Two joints of a monitor arm turn on upright steel pins, and each needs a bearing between the pin and the cast aluminium arm. One design serves both, so we need 100,000 a year.

Take the arm's end face as the datum. The arm has a bore of 25 mm, 38 mm deep. The mating part's flat shoulder faces the arm and must stay 1 mm away from it; the housing is 35 mm across. The pin is 21.8 mm at that shoulder and narrows by 0.6° a side into the arm.

Users want adjustable drag: an M5 set screw in the arm points at the pin, 17 mm in from the face. At one of the joints a second M5 screw, 27 mm in and in line with the first, has to reach a groove in the pin.

The worst joint carries 110 N downward and 54 N m of bending. No lubrication in service, indoor use.

Acetal slides on steel without grease and can be moulded with the drag feature built in. The bush is a flanged sleeve, pressed in at 25.05 mm.

The flange is 1 mm thick and 31 mm across; it sets the gap and carries the weight. The sleeve is 37.5 mm long and takes the bending at 6 × 54,000 / (21.8 × 37.5²) = 11 MPa. The bore starts at 22 mm and tapers by 0.6°, which releases the core pin and matches the steel pin, so the play is 0.2 mm all along as moulded. Pressing the bush in closes its bore by about 0.05 mm, which leaves about 0.15 mm.

For the drag, a slot frees a tongue 8 mm wide and 11 mm long. The set screw bends it onto the pin, so no screw point scores the journal. The slot runs on for 8 mm beyond the tongue's tip, from 22 to 30 mm in, and lets the second screw through to its groove. Mould steel that draws out sideways forms the slot and shuts off on the core pin.

The part in FreeCAD (millimetres):

```python
"""Swivel bush. The drag screw presses its tongue on the journal; the second screw, at one joint only, passes beyond the tongue's tip."""

from math import radians, tan

import FreeCAD as App
import Part
from FreeCAD import Vector

HUB_R = 17.5
SEAT_D = 25
BUSH_SEAT = 38
JOURNAL_D = 22
GROOVE_W = 6
JOURNAL_TAPER = tan(radians(0.6))  # journals follow the draft in the swivel bush's bore
FLANGE = 1
TIGHT = 0.05
PIN_GROOVE = 28
DRAG_Z = 17
TONGUE_W = 8


def edges_along_x(shape, z):
    """The edges parallel to x at height z."""
    return [e for e in shape.Edges if e.BoundBox.XLength > 1 and abs(e.CenterOfMass.z - z) < 1e-4]


def oblong(z0, z1, width, r0, r1=0):
    """A block along z with corner radii r0 and r1 at its ends; it reaches from the axis through the +x wall."""
    block = Part.makeBox(HUB_R, width, z1 - z0, Vector(0, -width / 2, z0))
    block = block.makeFillet(r0, edges_along_x(block, z0))
    return block.makeFillet(r1, edges_along_x(block, z1)) if r1 else block


def bush(bore, seat, length, flange, taper, thickness=FLANGE):
    """A bush that is pressed into its seat, with lead-ins: its flange stands on z = 0, the sleeve lies below."""
    lead = 0.3
    bore_r = bore / 2
    sleeve_r = (seat + TIGHT) / 2
    flange_r = flange / 2
    profile = [
        (bore_r - (length + thickness) * taper, -length),
        (bore_r - lead * taper, thickness - lead),
        (bore_r + lead, thickness),
        (flange_r - lead, thickness),
        (flange_r, thickness - lead),
        (flange_r, 0),
        (sleeve_r, 0),
        (sleeve_r, lead - length),
        (sleeve_r - lead, -length),
    ]
    points = [Vector(r, 0, z) for r, z in profile]
    face = Part.Face(Part.makePolygon(points + points[:1]))
    return face.revolve(Vector(0, 0, 0), Vector(0, 0, 1), 360)


root = 6 - DRAG_Z
slot = oblong(FLANGE - PIN_GROOVE - GROOVE_W / 2, root, TONGUE_W + 2.4, 2, 0.5)
tongue = oblong(-DRAG_Z - 5, root, TONGUE_W, 2)

result = bush(JOURNAL_D, SEAT_D, BUSH_SEAT - 0.5, 2 * HUB_R - 4, JOURNAL_TAPER).cut(slot.cut(tongue))
Part.show(result)
```
